- The front of a toy robot's dart-firing forearm: it guides the dart and looks like a flared nozzle.
- Datum: the dart's axis at the outer face of the forearm's end wall; forward is positive.
- Dart: foam, 12.7 across and 72 long, with a 5.5 bore, pushed in from the front by a child.
- On the axis stands a fixed 5.6 mm rod, tip at +13. A plunger 10.4 across runs round it; its tip rests at +6 and moves back 10.
- A 7 mm pencil must not get to the plunger.
- End wall: 2 thick, about 30 across, with an octagonal opening 9.35 from axis to corner. The forearm's two halves part through two of its corners.
- Behind the wall, room up to −5.
- 100,000 a year; knocks from play.

The forearm closes round this piece, so it needs no screw. An octagonal neck, 9.2 to its corners, fills the wall's opening and can't turn; a flange of 11.6 behind the wall keeps it from pulling out.

The bore tapers from 13.3 mm near the mouth to 12.9 at the rear, with a lead-in for soft foam. With the 5.6 mm rod inside it, a ring of about 3.8 mm is left, too narrow for a pencil's body. The barrel runs to +21, past the rod's tip, so nothing can be pushed in from the side.

A sharpened point goes deeper. It tapers at about 20°, so it goes some 9 mm past the place where the rod reaches its full width, 2 mm behind the rod's tip. With that tip at +13, the point gets to +2 and presses the plunger back about 4 mm, however long the muzzle is. So the rod's designer is asked for 6 mm more, to +19, and the barrel and the mouth, at +25, are drawn to suit. The point then stops at 19 − 2 − 9 = +8, about 2 mm short of the plunger. Until the rod is that long, a sharpened point still misses the need. The dart has more rod to leave, so its flight must be tried.

Outside, the octagon flares from 16.3 to 20.5 at a ridge and ends at 18.6, 25 mm ahead of the wall. Solid, that would sink badly, so a funnel hollows it round the free-standing barrel, whose wall is about 1.6 mm. Under the ridge the outer wall stays about 4 mm thick and may sink slightly.

It is ABS, parted along its axis through two corners of the octagon. Ridge and flange prevent an axial draw, so a slide forms the funnel.

The model, in CadQuery:

```python
"""Muzzle. The dart's axis is Y, which runs backward; the outer face of the forearm's end wall is at Y = -55."""

import math
import cadquery as cq

LEFT_FOREARM = 55
MUZZLE_R, MUZZLE_LENGTH, MUZZLE_NECK = (16.3, 20.5, 18.6), 25, 9.2      # at its root, its ridge and its mouth
MUZZLE_RIDGE, MUZZLE_GROOVE = 18, (1.1, 1)
DART_BORE = 13
DART_BARREL = (16, 21)                        # across, and its reach: 2 past the tip of the longer rod that is asked for, at +19


def sin(degrees):
    return math.sin(math.radians(degrees))


def cos(degrees):
    return math.cos(math.radians(degrees))


def tan(degrees):
    return math.tan(math.radians(degrees))


def turned(profile):
    """A profile of (radius, y) revolved about the Y axis."""
    return cq.Workplane("XY").polyline(profile).close().revolve(360, (0, 0), (0, 1))


def octagons(rings):
    """A faceted body along Y through (radius, y), with edges in the parting plane."""
    wires = [cq.Wire.makePolygon([cq.Vector(r * cos(a), y, r * sin(a)) for a in range(0, 360, 45)], close=True) for r, y in rings]
    return cq.Workplane(obj=cq.Solid.makeLoft(wires, True))


def muzzle_bore(grow=0.0):
    """The funnel, and the barrel that stands in it."""
    end, (root, _, lip), (outside, long), r = -LEFT_FOREARM, MUZZLE_R, DART_BARREL, DART_BORE / 2 + grow
    mouth, tip = end - MUZZLE_LENGTH, end - long
    funnel = octagons([(lip - 1.6 + grow, mouth - 0.01), (root - 1.4 + grow, end - 4.5), (root - 3.5 + grow, end - 2.4)])
    barrel = turned([(0, tip), (outside / 2, tip), (outside / 2 + long * tan(1), end), (0, end)])
    bore = turned([(0, tip - 0.1), (r + 0.7, tip - 0.1), (r + 0.15, tip + 0.6), (r - 0.05, end + 4.21), (0, end + 4.21)])
    return funnel.cut(barrel).union(bore)


end, (root, wide, lip), (groove, deep) = -LEFT_FOREARM, MUZZLE_R, MUZZLE_GROOVE
mouth, ridge = end - MUZZLE_LENGTH, end - MUZZLE_RIDGE
muzzle = octagons([(lip, mouth), (wide - 0.3, ridge - groove - 0.1), (wide - 0.3 - deep, ridge - groove), (wide - 0.3 - deep, ridge - 0.1), (wide, ridge), (root, end - 0.7),
                   (MUZZLE_NECK, end - 0.1), (MUZZLE_NECK, end + 2.25), (MUZZLE_NECK + 2.4, end + 2.45), (MUZZLE_NECK + 2.4, end + 3.9), (DART_BORE / 2 + 1.2, end + 4.2)])

result = muzzle.cut(muzzle_bore())
```
